- What it does: on each side of a harvester head, holds the rubber buffer that meets the tilt arch when the head comes upright. It also offers a tie-down point for transport.
- Datum: top of the shelf it stands on, and the arm-pin axis 342 mm from the head's centreline.
- Buffer: 40 mm diameter, M8 stud 10 mm long, centred 43 mm outboard and 35 mm up. It faces rearward.
- Side guard: inside face 66 mm outboard, 60 mm high at this point.
- Shelf: 20 mm thick; its rear edge is flush with the face that the buffer sits on.
- Load: at most 16 kN through the buffer, square to the plate.
- Tie-down: shackle pin up to 20 mm; two points hold a 1,150 kg head.
- Wet, dirty, knocked by branches.
- 600 a year.

The buffer tries to fold the plate over at its foot. With 16 kN at 35 mm the moment is 560 Nm; the foot is 112 mm wide, but the buffer stands only 23 mm from its outer end. Spread at 45 degrees, the push reaches 55 mm inboard, so 78 mm of the foot carries it. At 10 mm thick that has a section modulus of 1,300 mm³ and the stress is 430 MPa. S355 yields at 355 MPa, so a 10 mm plate is too weak by a fifth. This one is 12 mm thick: that gives 1,880 mm³ and 300 MPa, which S355 carries.

The shelf ends flush with the plate's rear face, the side that the push pulls open. No fillet fits there, and one in front alone would tear from its root. The foot therefore has a 5 mm bevel at 45 degrees on both faces, which leaves 2 mm between them, and is welded through its full thickness.

Twelve millimetres also gives the buffer's stud thread over its whole length, so no nut is needed in front.

The outer edge rises 60 mm, level with the guard beside it. Above that the plate narrows to a rounded peak with a 22 mm hole for the shackle, with at least 16 mm of steel round it. Putting the tie-down here saves a separate lug. The piece is laser cut, bevelled along both sides of its foot, tapped M8, welded through to the shelf and painted; turned over, it serves the other side.

The model, in OpenSCAD:

```openscad
// Buffer plate, drawn flat: x runs outboard from the head's centreline, with the arm pin at 342, and y runs up, with the shelf's top at 970. The buffer sits on the face at z = 0.

$fn = 96;
eps = 0.01;

// the front plate is flat in the middle and rolled forward into two wings
TROUGH_X = 125;
TROUGH_R = 200;
WING = 32;
BUFFER_PLATE_T = 12;
FOOT_BEVEL = 5;
SHELF_T = 20;
HIGH_SHELF_Z = 950;
SKIN_T = 8;
BUFFER_X = 385;
BUFFER_Z = 1005;
PIVOT = [342, -12];

HIGH_SHELF_TOP = HIGH_SHELF_Z + SHELF_T;
INNER_X = 296;
EYE_R = 22;

// inside the rims that guard the pivots
PIVOT_TO_WING = (PIVOT - [TROUGH_X, -TROUGH_R]) * [sin(WING), cos(WING)] - TROUGH_R;
RIM_R = round(10 * (PIVOT_TO_WING - SKIN_T)) / 10;
RIM_X = PIVOT[0] + RIM_R;

module outline() {
    foot = [
        [INNER_X, 1030],
        [INNER_X, HIGH_SHELF_TOP],
        [RIM_X, HIGH_SHELF_TOP],
        [RIM_X, 1030]
    ];
    // only the top corner is round
    hull() {
        polygon(foot);
        offset(r = EYE_R) offset(delta = -EYE_R)
            polygon(concat(foot, [[345, 1078]]));
    }
}

module buffer_plate_blank() {
    linear_extrude(BUFFER_PLATE_T)
        difference() {
            outline();
            translate([345, 1040]) circle(d = 22); // lashing eye
            translate([BUFFER_X, BUFFER_Z]) circle(d = 8);
        }
}

module foot_bevels() {
    b = FOOT_BEVEL + eps;
    t = BUFFER_PLATE_T;
    translate([INNER_X - 1, HIGH_SHELF_TOP, 0])
        rotate([90, 0, 90])
            linear_extrude(RIM_X - INNER_X + 2) {
                polygon([[-eps, -eps], [b, -eps], [-eps, b]]);
                polygon([[-eps, t + eps], [-eps, t - b], [b, t + eps]]);
            }
}

module buffer_plate() {
    difference() {
        buffer_plate_blank();
        foot_bevels(); // both faces of the foot, for a weld through its full thickness
    }
}

buffer_plate();
```
